Under each motor of a crop sprayer hangs an aluminium tube, 14.3 mm outside, with a nozzle at its end, about 60 g in all; when crop or ground strikes it, it must swing aside and come back. Measured down from the flat face above, which has M3 threads 16 mm to either side of the middle, the tube begins at 7 mm, has a 4 mm hole across it at 17 mm, and takes in a hose through a 9 mm hole centred at 69 mm. Vibration must not shake the tube out, and 12,000 holders are needed a year.

What gives way here is the material itself, so there is no joint to wear. I mould the holder in TPU as a flange with a long sleeve.

The sleeve's bore is 13.8 mm, half a millimetre under the tube, so it grips all round. A shoulder stops the tube at 7 mm. Two round pips stand 0.8 mm into the bore and snap into the tube's cross hole, so the tube can't creep out. The sleeve ends at 53 mm and leaves the hose's hole free. It tapers from about 21 mm below the flange to 19.4 mm, so that it draws from the mould. The tube keeps the sleeve straight; at a blow it's the flange and the 7 mm of TPU above the tube that bend.

The flange is 5 mm thick and 37 mm across, with a boss round each screw. The holes are 6 mm wide and take metal spacers, so that the screws tighten on metal and the soft flange isn't crushed. An M3 button head is only 5.7 mm across and would slip through, so a 9 mm washer under each head holds the flange up.

The part in FreeCAD (millimetres):

```python
"""Rod holder. Soft socket that lets the spray rod swing aside when it is struck."""

import math
import FreeCAD as App
import Part
from FreeCAD import Vector

DRAFT = 1  # on mouldings
MOUNT_BOTTOM = -20
ROD_D = 14.287
ROD_TOP = -27
HOLDER_L, HOLDER_D, HOLDER_FLANGE, HOLDER_FLANGE_T, HOLDER_SCREW_Y = 53, 20, 37, 5, 16
HOLDER_BORE, ROD_CATCH_Z, ROD_CATCH_D = ROD_D - 0.5, -37, 4
SPACER_D = 6


def tan(degrees):
    return math.tan(math.radians(degrees))


def post(x, y, d, root, tip, draft=DRAFT):
    """A boss or core pin along z, d across at its tip and wider at its root."""
    h = abs(tip - root)
    return Part.makeCone(d / 2 + h * tan(draft), d / 2, h, Vector(x, y, root), Vector(0, 0, tip - root))


def turned(*profile):
    """A body of revolution about z from (diameter, z) corners."""
    points = [Vector(d / 2, 0, z) for d, z in profile]
    face = Part.Face(Part.makePolygon(points + points[:1]))
    return face.revolve(Vector(0, 0, 0), Vector(0, 0, 1), 360)


HOLDER_SCREWS = [(0, s * HOLDER_SCREW_Y) for s in (-1, 1)]

holder = turned((ROD_D - 3, 0), (HOLDER_FLANGE, 0), (HOLDER_FLANGE - 1, -HOLDER_FLANGE_T), (HOLDER_D + 2.6, -HOLDER_FLANGE_T), (HOLDER_D + 1, -HOLDER_FLANGE_T - 4), (HOLDER_D - 0.6, -HOLDER_L),
                (ROD_D + 0.8, -HOLDER_L), (HOLDER_BORE, 1 - HOLDER_L), (HOLDER_BORE, ROD_TOP - MOUNT_BOTTOM), (ROD_D - 3, ROD_TOP - MOUNT_BOTTOM))
pips = [Part.makeSphere(ROD_CATCH_D / 2, Vector(0, s * (HOLDER_BORE / 2 + 1.2), ROD_CATCH_Z - MOUNT_BOTTOM))
        for s in (-1, 1)]  # pips that catch in the rod's cross hole
posts = [post(x, y, SPACER_D + 4.4, 0, -HOLDER_FLANGE_T, 5) for x, y in HOLDER_SCREWS]
holder = holder.multiFuse(pips + posts).removeSplitter()
for x, y in HOLDER_SCREWS:
    holder = holder.cut(Part.makeCylinder(SPACER_D / 2, HOLDER_FLANGE_T + 2, Vector(x, y, -HOLDER_FLANGE_T - 1)))

result = holder
Part.show(result)
```
